The backbone of a suction frame holds four pads that carry 100 kg, and should also serve as a sealed vacuum reserve of at least 1 litre. From its turning centre, measured upward, a 150 mm high plate is welded to its back, centred at 0. Pad arms of 40 mm tube leave both sides at -225 and 225, with pads 250 mm out, and handle arms at 15. A grip bracket is welded to the back at -243. A separate tank stands on its upper end at 320. A control box covers the back from -425 to -255, on two M6 screws at -395 and -285, and a vacuum block sits at 150 on two M6 screws 24 mm apart. The vacuum port is a 20 mm welded boss at 55, on one side. It hangs at the end of a long arm, so mass counts; 20 a year.

A closed tube can be beam and tank at once. I take 50 x 50 x 4 in 6063-T6 aluminium, sawn to 750 mm, from 320 down to -430, just past the control box. Inside it is 42 mm square, which makes 1.3 litres once the ends are capped.

Strength is no problem. If only two diagonal pads hold, each takes 490 N, 150 mm beyond the back plate's edge. That is 74 N m, or about 8 MPa, and 490 N x 250 mm of twist adds 7 MPa of shear, so the softening beside the welds does no harm. The wall is there for the welds and for the rivet nuts to grip.

An ordinary rivet nut would leak. The four 9 mm holes in the back therefore take closed-end M6 rivet nuts with a seal under the head: two in line for the control box, two side by side for the vacuum block. One 20 mm hole in the side takes the port's boss, and nothing else breaks the wall.

The model, in build123d:

```python
"""Frame spine."""

from functools import cache
from build123d import *

RIVET_NUT_D = 9
SPINE_W, SPINE_WALL, SPINE_BOTTOM, SPINE_TOP = 50, 4, -430, 320
TANK_BOSS_D = 20
SPINE_PORT_Y = 55
MANIFOLD_Y = 150
MANIFOLD_PITCH = 24
CONSOLE_Y = -340
CONSOLE_PITCH = 110
UP = (0, 0, 1)
FRONT = (-1, 0, 0)
FAR = (0, 1, 0)
SIDES = (-1, 1)


def aim(x, y, z, way=UP):
    """The place of a hole's mouth or a screw's head, looking that way."""
    return Location(Plane((x, y, z), z_dir=way))


HANG = (Align.CENTER, Align.CENTER, Align.MAX)


def box_section(w, h, wall):
    """Hollow section with corners of 1.5 walls."""
    with BuildSketch() as section:
        RectangleRounded(w, h, 1.5 * wall)
        RectangleRounded(w - 2 * wall, h - 2 * wall, 0.5 * wall, mode=Mode.SUBTRACT)
    return section.sketch


def drilled(d, depth, places):
    """Holes through a wall of that depth."""
    with Locations(*places):
        Cylinder(d / 2, depth, align=HANG, mode=Mode.SUBTRACT)


@cache
def make_frame_spine():
    """z runs upward from the turning centre; the back looks to +y."""
    with BuildPart() as spine:
        extrude(Pos(0, 0, SPINE_BOTTOM) * box_section(SPINE_W, SPINE_W, SPINE_WALL), amount=SPINE_TOP - SPINE_BOTTOM)
        drilled(RIVET_NUT_D, SPINE_WALL, [aim(0, SPINE_W / 2, CONSOLE_Y + k * CONSOLE_PITCH / 2, FAR) for k in SIDES])
        drilled(RIVET_NUT_D, SPINE_WALL, [aim(k * MANIFOLD_PITCH / 2, SPINE_W / 2, MANIFOLD_Y, FAR) for k in SIDES])
        drilled(TANK_BOSS_D, SPINE_WALL, [aim(-SPINE_W / 2, 0, SPINE_PORT_Y, FRONT)])
    return spine.part


result = make_frame_spine()
```
